At the left end of a drone's camera frame, two upright plates must be kept 16 mm apart, and a thin strip that carries one side of the camera must be fixed across their ends. One block does both. Heights are from the frame's roll axis, widths run inward from the strip's inner face.

M2 screws pass through both plates, and through the block, at widths 9.3 and 16, height -7.5. The strip is 1 mm thick and has two M2 x 6 screws at the same height, 4.5 either side of the middle of the gap. It pulls down with up to 15 N.

The camera tilts underneath and its top sweeps up to height -13, so stay above that. The frame flies outdoors; every gram on it has to be swung by a small servo. 800 a year.

The block is a spacer with screws from two directions, so the main task is to keep the drillings apart. I mill it from acetal, which is light and takes M2 threads well enough for 7.5 N a screw.

It is 16 long between the plates, 19 wide and 7 high, centred on the screws' height. Its underside is then at -11, 2 mm above the camera's sweep. The two frame screws pass through 2.2 clearance holes, and 1.9 mm of material stays beyond the inner one.

The strip's screws enter the end face. With 1 mm of strip, 5 mm of each screw reaches in, so the holes are tapped 5.7 deep and drilled 6.5. Their points end about 1.2 mm short of the first frame screw's hole. The edges along its length have a 0.5 mm radius.

CAD program (CadQuery, mm):

```python
"""End block. Spaces the bridge plates at the left and carries the pivot strip. The roll axis is x = 0, y = 0: y is the height, and widths run toward +x from the strip's inner face at x = -57. z runs from plate to plate."""

import cadquery as cq

M2_CLEAR = 2.2
M2_CORE = 1.6
STRIP_THREAD = (5.7, 6.5)
BRIDGE_GAP = 16
STRIP_X = -57
STRIP_BOLT = 4.5
STRIP_BOLT_Z = -7.5
END_BLOCK = (19, 7)
END_BLOCK_TOP = STRIP_BOLT_Z + END_BLOCK[1] / 2
END_BOLTS = [(STRIP_X + 9.3, STRIP_BOLT_Z), (STRIP_X + 16, STRIP_BOLT_Z)]


def blind_hole(size, core, size_depth, depth):
    """Drilled with a 118 degree point, then tapped or reamed to its size, from z = 0 downward."""
    return (
        cq.Workplane("XZ")
        .polyline([(0, 0), (size / 2, 0), (size / 2, -size_depth), (core / 2, -size_depth), (core / 2, -depth), (0, -depth - 0.3 * core)])
        .close()
        .revolve(360, (0, 0, 0), (0, 1, 0))
    )


block = (
    cq.Workplane("XY")
    .box(*END_BLOCK, BRIDGE_GAP, centered=False)
    .translate((STRIP_X, END_BLOCK_TOP - END_BLOCK[1], 0))
    .edges("|Z")
    .fillet(0.5)
    .faces(">Z")
    .workplane(origin=(0, 0, 0))
    .pushPoints(END_BOLTS)
    .hole(M2_CLEAR)
)

strip_hole = blind_hole(2, M2_CORE, *STRIP_THREAD).rotate((0, 0, 0), (0, 1, 0), -90)
for side in (-1, 1):
    block = block.cut(strip_hole.translate((STRIP_X, STRIP_BOLT_Z, BRIDGE_GAP / 2 + side * STRIP_BOLT)))

result = block
```
